One end of a rocking platform turns on a 6204 bearing, and this pin must fix the bearing's inner ring to a standing support so that the platform can't wander sideways. The ring has a 20 mm bore, is 14 mm wide and 28.6 mm across. Next to it the support has a 20 mm bore, 13 mm deep, whose floor is 5 mm thick and lets an M10 × 20 bolt through from outside with a 2 mm washer. On the platform's side there is a 40 mm hole, 3 mm deep before the next face. The radial load reaches 1 kN while the platform rocks 14° either way; spills may reach the joint. 400 a year.

The bolt has to clamp the bearing ring, not the pin's own end. Ring and bore together are 27 mm deep, so the shank is 26 mm long. It stops 1 mm short of the floor, and the bolt's pull goes through the head into the ring.

I turn the pin from 303 stainless bar, which resists spills and cuts well. The shank is 19.98 mm thick and slides into both bores. The head is 27 mm across, smaller than the inner ring, so it can't rub on the outer one. At 3 mm high it ends flush with the platform's inner face.

The M10 thread is 19 mm deep, of which the bolt uses 12 mm. A load of 1 kN acts 7 mm from the support; the threaded section has 734 mm³, which gives about 10 MPa. A 2 mm slot in the head holds the pin while the bolt is tightened.

The part in build123d (millimetres):

```python
"""Pivot pin. Stops short of its seat's floor, so that the bolt clamps the bearing to the support."""

from build123d import *

DOWN = (Align.CENTER, Align.CENTER, Align.MAX)
PITCH = {3: 0.5, 4: 0.7, 5: 0.8, 6: 1.0, 8: 1.25, 10: 1.5, 12: 1.75}
CORE = {3: 2.5, 4: 3.3, 5: 4.2, 6: 5.0, 8: 6.8, 10: 8.5, 12: 10.2}
TAPPED = {3: 9, 4: 12, 5: 12, 6: 13, 8: 20, 10: 19}  # depth of blind threads
PIVOT_PIN = dict(d=19.98, length=26, head=(27, 3), slot=(2, 1.5))


def underside(z, points):
    return [Pos(x, y, z) * Rot(180, 0, 0) for x, y in points]


def bore(places, d, depth):
    with Locations(*places):
        Cylinder(d / 2, depth, align=DOWN, mode=Mode.SUBTRACT)


def tap(places, d):
    """A blind thread, with its core drilled two pitches deeper."""
    bore(places, d, TAPPED[d])
    bore(places, CORE[d], TAPPED[d] + 2 * PITCH[d])


def round_piece(profile):
    """A solid of revolution about Z from (radius, z) corners."""
    with BuildPart() as piece:
        with BuildSketch(Plane.XZ):
            Polygon(*profile, align=None)
        revolve(axis=Axis.Z)
    return piece.part


def cut_box(x, y, z):
    with Locations((min(x), min(y), min(z))):
        Box(abs(x[1] - x[0]), abs(y[1] - y[0]), abs(z[1] - z[0]), align=(Align.MIN,) * 3, mode=Mode.SUBTRACT)


def screw_slot(z, width, depth, across):
    cut_box((-across, across), (-width / 2, width / 2), (z - depth, z))


def pivot_pin_profile(length):
    r, (head, high) = PIVOT_PIN["d"] / 2, PIVOT_PIN["head"]
    return [(0, -length), (r - 1, -length), (r, 1 - length), (r, 0), (head / 2, 0), (head / 2, high - 0.5), (head / 2 - 0.5, high), (0, high)]


length = PIVOT_PIN["length"]

with BuildPart() as pin:
    add(round_piece(pivot_pin_profile(length)))
    tap(underside(-length, [(0, 0)]), 10)
    screw_slot(PIVOT_PIN["head"][1], *PIVOT_PIN["slot"], PIVOT_PIN["head"][0])

result = pin.part
```
